In the debris basket of a pool robot, a silicone flap covers the inlet so that dirt can't fall back out. Its front edge has to be held down along its whole length, and it hinges just behind that line. Datum: the middle of the line of screws (mm).

- Three bosses, 6.2 across, at 0 and ±76 along the line, take ST2.9 × 9.5 screws from above.
- The flap is 192 long and 1.5 thick, and has holes at the same places. It is to be pinched by 0.2.
- The basket's front wall is 6.1 ahead of the line; the inlet's wall begins 5.5 behind it. The flap must bend between the holder and the inlet.
- Load: up to 7 N from the flap, when the basket stands full of water.
- Wet, chlorinated. The flap can be replaced with a screwdriver.
- 30,000 a year.

A flat bar is enough: 186 × 9 mm and 2 mm thick, with three holes of 3.2 mm.

The width follows from the two walls. At 4.5 mm to each side of the screws it clears the front wall by 1.6 mm and stops 1 mm short of the inlet, so the flap bends along its rear edge. The length leaves 3 mm of the flap free at each end.

Between screws the bar spans 76 mm. With 7 N spread over its length the bending moment is 0.038 × 76² / 8 = 27 N mm at the middle screw. The hole leaves 5.8 × 2 mm there, so the stress is 27 / 3.9 = 7 MPa. Polypropylene bears that, and chlorinated water too. The screws bite through bar and flap into the bosses.

It is moulded flat and gated at its edge, with corners rounded to 2 mm. Both faces are plain, so it can be fitted either way up.

The model, in CadQuery:

```python
"""Flap strip."""

import cadquery as cq

FIX = {2.2: (1.75, 2.4, 4.6), 2.9: (2.3, 3.2, 6.2), 3.5: (2.8, 3.9, 7.4), 4.2: (3.35, 4.6, 8.8)}
INTAKE_LONG = 176
STRIP_SCREWS = (-76, 0, 76)


result = (
    cq.Workplane("XY")
    .rect(INTAKE_LONG + 10, 9)
    .extrude(2)
    .edges("|Z")
    .fillet(2)
    .pushPoints([(x, 0) for x in STRIP_SCREWS])
    .circle(FIX[2.9][1] / 2)
    .cutThruAll()
)
```
